The part takes up to 0.7 N m from a servo motor's shaft to a toothed belt, at 3,000 rpm and with frequent reversals.

Datum: the shaft's shoulder, outward positive. The shaft is 8.98 mm in diameter and 20 mm long. Its 3 x 3 x 16 mm key lies from 1.5 to 17.5 mm, with its top at a radius of 5.7 mm. The belt has HTD 5 mm pitch, is 9 mm wide and runs from 9.5 to 18.5 mm; the ratio calls for 16 teeth. Nothing else keeps the belt in line, so this pulley has to.

From 0 to 7 mm the shaft passes through a housing wall with a 32 mm opening, and the pulley enters through it, mounted on the motor. A separate ring, 29 mm outside, 18 mm bore and 2.5 mm thick, is available as an end stop for the belt. We make 1,000 a year; the belt runs dry.

The belt needs a stop on both sides, but a cutter milling the grooves needs an open end to run out. So one rim, 29 mm across and 1.5 mm thick, is turned in one piece with the pulley. The loose ring is pressed onto an 18.06 mm seat at the other end after milling. Both pass the 32 mm opening.

The toothed face is 24.32 mm across and 11 mm long, 1 mm more than the belt at each side. Behind it a 22 mm hub, 7 mm long, fills the depth of the housing wall and carries an M4 set screw that presses on the key. This stops the pulley moving along the shaft.

The key sees 0.7 / 0.0045 = 156 N on about 1.2 x 11 mm beside the set screw's hole, or 12 N/mm², so aluminium is strong enough. I use 6061, with a reamed bore and broached keyway, and hard anodise it against wear by the dry belt.

The model, in CadQuery:

```python
"""Motor pulley."""

import math
import cadquery as cq

TIGHT = 0.06
TEETH = 16
BELT_PITCH = 5
GROOVE_W = 3.3
GROOVE_DEPTH = 2.1
TOOTH_R = 0.45
PULLEY_D = round(TEETH * BELT_PITCH / math.pi - 1.14, 2)
HUB_D, HUB_L, RIM_D, RIM_L, FACE_L, SEAT_D, SEAT_L = 22, 7, 29, 1.5, 11, 18, 2.5
PULLEY_L = HUB_L + RIM_L + FACE_L
SHAFT_D = 9
KEY_W = 3
HUB_KEY_DEPTH = 1.4


def pulley_teeth():
    grooves = (
        cq.Workplane("XY")
        .polarArray((PULLEY_D + GROOVE_W) / 2 - GROOVE_DEPTH, 0, 360, TEETH)
        .circle(GROOVE_W / 2)
        .extrude(FACE_L)
    )
    return (
        cq.Workplane("XY")
        .circle(PULLEY_D / 2)
        .extrude(FACE_L)
        .cut(grooves)
        .edges("|Z")
        .fillet(TOOTH_R)
    )


cross_hole = cq.Workplane("YZ").center(0, HUB_L / 2).circle(4 / 2).extrude(HUB_D / 2)
keyway = cq.Workplane("XY").box(
    SHAFT_D / 2 + HUB_KEY_DEPTH, KEY_W, PULLEY_L + SEAT_L, centered=(False, True, False)
)

result = (
    cq.Workplane("XY")
    .circle(HUB_D / 2)
    .extrude(HUB_L)
    .faces(">Z")
    .workplane()
    .circle(RIM_D / 2)
    .extrude(RIM_L)
    .union(pulley_teeth().translate((0, 0, HUB_L + RIM_L)))
    .faces(">Z")
    .workplane(origin=(0, 0, PULLEY_L))
    .circle((SEAT_D + TIGHT) / 2)
    .extrude(SEAT_L)
    .faces(">Z")
    .workplane(origin=(0, 0, PULLEY_L + SEAT_L))
    .hole(SHAFT_D)
    .cut(cross_hole)
    .cut(keyway)
)
```
